Design the hinged tray that holds the solar cell on a toy space station. Datum: the toy's floor and middle plane, x across, y rearward, mm.

- Solar cell: 30 x 32 x 2.8, centred at y 17, on a 26 x 18 x 1 adhesive pad centred at y 12. Two 1.2 wires leave its underside near the rear edge and need a loop of 3.6 radius below it.
- Hinge: a 3 mm pin, 15 long, along x at y -2.6, z 86.7. It must turn with the tray.
- The head between the eyes is 9.7 wide. On each side it has a stop tooth out to x 6.6, radius 2.8 to 5.6, from 268° to 308° (from +y toward +z).
- The tray opens 60°, rear edge up. Shut, it rests on the head at z 95.2, y 3.8 to 14.6.
- A stowed pack below reaches z 92.4.
- Top at most z 105 when shut.
- 100,000 a year.

The wire loop sets the height. The cell's pad lies at z 100.2, 5 mm above the tray's underside, on a central arch and four long ribs. A window in the arch lets the wires turn down and back, and the arch leaves them a way out at the rear.

The tray is 34 mm wide and 39 mm long. Side rails stand 0.35 mm or more off the cell, and a tooth in front locates it, so the pad only has to hold it down and keep it from sliding rearward.

Two eyes start at x 5.05 and clear the head. Crush ribs in their holes grip the pin, so it turns with the tray. A notch behind each eye's face runs past the head's tooth and ends the opening at 60°. A web under the arch rests on the head when shut.

It is injection moulded in ABS, with a side core for each eye.

The part in FreeCAD (millimetres):

```python
"""Cradle."""

import math
import FreeCAD as App
import Part
from FreeCAD import Vector

WALL = 1.4
DRAFT, RIB_DRAFT = 1.0, 0.6
PEG_PLAY, CRUSH = 0.1, 0.1  # a peg's hole is this much wider than the peg, and this much narrower over its three crush ribs
CRUSH_L, CRUSH_W, CRUSH_FLANK = 1.2, 0.15, 15  # the ribs' crests, which alone grip: a peg goes in with about 15 N
LEAD_IN = 0.4
RIB = 1.0
HINGE_Y, HINGE_Z, HINGE_R, HINGE_OPEN = -2.6, 86.7, 4, 60
HINGE_PIN_D = 3
BOX_Y = (3.8, 20.8)
TRAY_Z, TRAY_HALF, TRAY_Y = 95.2, 17, (-4.5, 34.6)
TRAY_RISE, RAIL_T, RAIL_CORNER = 0.7, 1.6, 1.6
ARCH_FOOT, ARCH_HALF, ARCH_Z = 5, 3, 98.8
BED_Z = ARCH_Z + WALL
RAIL = [(-4.5, TRAY_Z), (-4, 101), (3.2, 103.9), (9, 103.7), (10, 102.5), (19, 102), (26, 102.8), (30.6, 101.6), (33.6, 99), (34.6, 96.6), (34.6, TRAY_Z)]
RAIL_NOTCH = [(4.4, 94), (7.4, 98.4), (24.3, 98.4), (29.4, 94)]
TRAY_RIB_X, TRAY_RIB_T, TRAY_RIB_END = (8.8, 12.3), 1.1, 3.2
TOOTH_Z, TOOTH_HALF = 103.8, 1.6
LEAD_WINDOW = (5.2, 22, 31.4)  # width, from y, to y
LUG_X = (5.05, 8.1)
LUG_ARM_Y = (0.2, 3.3)
STOP_R, STOP_X, STOP_TOOTH = 2.6, 6.8, (268, 308)  # a tooth of the head runs in a notch behind the face of each eye
EAR_X, EAR_Z, EAR_Y = (7.9, 12.2), 85, (1.2, 5.8, 11.4)
EAR_POCKET = (1.6, 3.8)
CELL_SIZE, CELL_Y = (30, 32, 2.8), 17
X_DIR = Vector(1, 0, 0)


def lean(height, angle=DRAFT):
    return height * math.tan(math.radians(angle))


def polar(radius, angle, centre=(0, 0)):
    return (centre[0] + radius * math.cos(math.radians(angle)), centre[1] + radius * math.sin(math.radians(angle)))


def yz(outline, x=0):
    return [Vector(x, y, z) for y, z in outline]


def xz(outline, y=0):
    return [Vector(x, y, z) for x, z in outline]


def prism(outline, way, soft=(), radius=0):
    """soft: the corners of the outline that are rounded, any but the last."""
    edges, last = [], outline[-1]
    for i, corner in enumerate(outline):
        if corner in soft:
            back = (outline[i - 1] - corner).normalize()
            ahead = (outline[i + 1] - corner).normalize()
            half_angle = back.getAngle(ahead) / 2
            setback = radius / math.tan(half_angle)
            middle = corner + (back + ahead).normalize() * (radius / math.sin(half_angle) - radius)
            start, end = corner + back * setback, corner + ahead * setback
            edges.append(Part.LineSegment(last, start).toShape())
            edges.append(Part.Arc(start, middle, end).toShape())
            last = end
        else:
            edges.append(Part.LineSegment(last, corner).toShape())
            last = corner
    return Part.Face(Part.Wire(edges)).extrude(way)


def crush_hole(mouth, peg_d, length, ribs):
    """A hole along x that clears its peg, with three narrow ribs between two depths, whose crests the peg crushes."""
    crest, root = CRUSH_W / 2, CRUSH_W / 2 + lean(LEAD_IN, CRUSH_FLANK)
    inner = (peg_d - CRUSH - PEG_PLAY) / 2
    outline = [(crest, inner), (-crest, inner), (-root, inner + LEAD_IN), (root, inner + LEAD_IN)]
    rib = prism([mouth + p for p in yz(outline, ribs[0])], Vector(ribs[1] - ribs[0], 0, 0))
    rib = rib.cut(Part.makeCylinder((peg_d - CRUSH) / 2, length, mouth, X_DIR))
    hole = Part.makeCylinder((peg_d + PEG_PLAY) / 2, length, mouth, X_DIR).rotated(mouth, X_DIR, 60)
    for angle in (0, 120, 240):
        hole = hole.cut(rib.rotated(mouth, X_DIR, angle))
    return hole


def block(centre, width, length, height, taper=DRAFT):
    """A drafted block that grows from the middle of its base, downward if its height is negative."""
    x, y = width / 2, length / 2
    end_x, end_y = x - lean(abs(height), taper), y - lean(abs(height), taper)
    # a wedge grows along y, so it is turned upright
    body = Part.makeWedge(-x, 0, -y, -end_y, -end_x, x, abs(height), y, end_y, end_x)
    body = body.rotated(Vector(0, 0, 0), X_DIR, math.copysign(90, height))
    return body.translated(Vector(*centre))


def stop_sector(inner, outer, first, last):
    """Corners of a sector about the hinge, seen from the side."""
    hinge, steps = (HINGE_Y, HINGE_Z), [first + (last - first) * k / 6 for k in range(7)]
    return [*(polar(outer, a, hinge) for a in steps), *(polar(inner, a, hinge) for a in steps[::-1])]


def along_tray(outline):
    """A front view, drawn out from one end of the tray to the other."""
    return prism(xz(outline, TRAY_Y[0]), Vector(0, TRAY_Y[1] - TRAY_Y[0], 0))


def across_tray(outline, start=0, soft=()):
    return prism(yz(outline, start), Vector(TRAY_HALF + 1 - start, 0, 0), yz(soft, start), RAIL_CORNER)


def rail_notch():
    return across_tray(RAIL_NOTCH, TRAY_RIB_X[-1] + 0.9, RAIL_NOTCH[1:-1])


def floor_z(x):
    """The tray's underside rises a little toward its rails."""
    return TRAY_Z + TRAY_RISE * (x - ARCH_FOOT) / (TRAY_HALF - ARCH_FOOT)


def lug_face_x(z):
    """The drafted inner face of a hinge eye."""
    return LUG_X[0] + lean(TRAY_Z - z, RIB_DRAFT)


def pin_hole(end_x):
    """The hinge pin's hole in an eye, with its crush ribs at the inner face and a lead-in at the outer."""
    start_x = LUG_X[0] - 0.05
    hole = crush_hole(Vector(start_x, HINGE_Y, HINGE_Z), HINGE_PIN_D, end_x - start_x, (0, CRUSH_L + 0.1))
    lead_in = Part.makeCone(HINGE_PIN_D / 2 + LEAD_IN, (HINGE_PIN_D - 0.1) / 2, 1.5 * LEAD_IN,
                            Vector(LUG_X[1], HINGE_Y, HINGE_Z), Vector(-1, 0, 0))
    return hole.fuse(lead_in)


def cradle_lug():
    """Hinge eye with its arm, and the notch whose end stops the opening cradle."""
    hinge = (HINGE_Y, HINGE_Z)
    start, width = LUG_X[0] - 1, LUG_X[1] - LUG_X[0] + 2
    eye = Part.makeCylinder(HINGE_R, width, Vector(start, *hinge), X_DIR)
    arm = [polar(HINGE_R - 0.1, -20, hinge), (LUG_ARM_Y[1] - 0.3, HINGE_Z + 2), (LUG_ARM_Y[1], TRAY_Z + 1), (LUG_ARM_Y[0] - 0.6, TRAY_Z + 1),
           (LUG_ARM_Y[0] - 0.3, HINGE_Z + 4), hinge]
    lug = eye.fuse(prism(yz(arm, start), Vector(width, 0, 0))).removeSplitter()
    top, low = TRAY_Z + 1, HINGE_Z - HINGE_R - 1
    front_view = [(lug_face_x(top), top), (lug_face_x(low), low), (LUG_X[1] - lean(top - low), low), (LUG_X[1], top)]
    lug = lug.common(prism(xz(front_view, -3 * HINGE_R), Vector(0, 6 * HINGE_R, 0)))
    notch = stop_sector(STOP_R, HINGE_R + 1, STOP_TOOTH[0] - HINGE_OPEN, STOP_TOOTH[1] + 4)
    lug = lug.cut(prism(yz(notch), Vector(STOP_X, 0, 0)))
    return lug.cut(pin_hole(TRAY_HALF))


def ear_pocket():
    return block((sum(EAR_X) / 2 + 0.3, (EAR_Y[1] + EAR_Y[2]) / 2 - 0.4, TRAY_Z + 3), *EAR_POCKET, EAR_Z + WALL - TRAY_Z - 3, 0.6)


front, rear = TRAY_Y
rail_x, cell_front = TRAY_HALF - RAIL_T, CELL_Y - CELL_SIZE[1] / 2 - 0.15
arch_out = [(ARCH_FOOT + 0.9, TRAY_Z + WALL), (ARCH_HALF + 0.9, BED_Z)]
half = along_tray([(0, ARCH_Z), (ARCH_HALF, ARCH_Z), (ARCH_FOOT, TRAY_Z), (TRAY_HALF, floor_z(TRAY_HALF)), (TRAY_HALF - 0.15, TOOTH_Z + 1),
                   (rail_x + 0.1, TOOTH_Z + 1), (rail_x - 0.05, floor_z(rail_x) + WALL), *arch_out, (0, BED_Z)])
side_view = across_tray(RAIL, rail_x - 0.5, RAIL[1:-2])
side_view = side_view.fuse(prism(yz([(front, TRAY_Z), (front + 0.1, BED_Z), (rear - 0.1, BED_Z), (rear, TRAY_Z)]), Vector(rail_x - 0.5, 0, 0)))
half = half.common(side_view)

for x in TRAY_RIB_X:
    rib = block((x, (front + rear) / 2, TRAY_Z + 1), TRAY_RIB_T + 0.1, rear - front - 1, BED_Z - TRAY_Z - 1)
    ends = [e for e in rib.Edges if e.CenterOfMass.z > BED_Z - 0.01 and e.Length < 2 * TRAY_RIB_T]
    half = half.fuse(rib.makeFillet(TRAY_RIB_END, ends))

tooth = along_tray([(0, BED_Z), (ARCH_HALF + 0.9, BED_Z), (TOOTH_HALF, TOOTH_Z), (0, TOOTH_Z)])
tooth = tooth.common(across_tray([(front + 0.1, BED_Z), (cell_front - 1.3, TOOTH_Z), (cell_front - 0.1, TOOTH_Z), (cell_front, BED_Z)]))
half = half.fuse(tooth).removeSplitter()
half = half.cut(rail_notch())
half = half.fuse(cradle_lug())

ear = block((sum(EAR_X) / 2, (EAR_Y[0] + EAR_Y[2]) / 2, TRAY_Z + 1), EAR_X[1] - EAR_X[0], EAR_Y[2] - EAR_Y[0], EAR_Z - TRAY_Z - 1)
ear = ear.common(across_tray([(EAR_Y[0], TRAY_Z + 1), (EAR_Y[1], EAR_Z), (EAR_Y[2], EAR_Z), (EAR_Y[2], TRAY_Z + 1)]))
half = half.fuse(ear).cut(ear_pocket())

# this web rests on the head when the cradle is shut
web = block((0, BOX_Y[0] + 1.2, TRAY_Z), 12, RIB + 0.2, 4.4, -DRAFT)
web = web.common(along_tray([(0, TRAY_Z), (ARCH_FOOT + 0.3, TRAY_Z), (ARCH_HALF + 0.3, ARCH_Z + 0.5), (0, ARCH_Z + 0.5)]))
half = half.fuse(web)
half = half.cut(block((0, sum(LEAD_WINDOW[1:]) / 2, ARCH_Z - 0.5), LEAD_WINDOW[0], LEAD_WINDOW[2] - LEAD_WINDOW[1], 3, -2))
half = half.removeSplitter()

cradle = half.fuse(half.mirror(Vector(0, 0, 0), X_DIR)).removeSplitter()

result = cradle
Part.show(result)
```
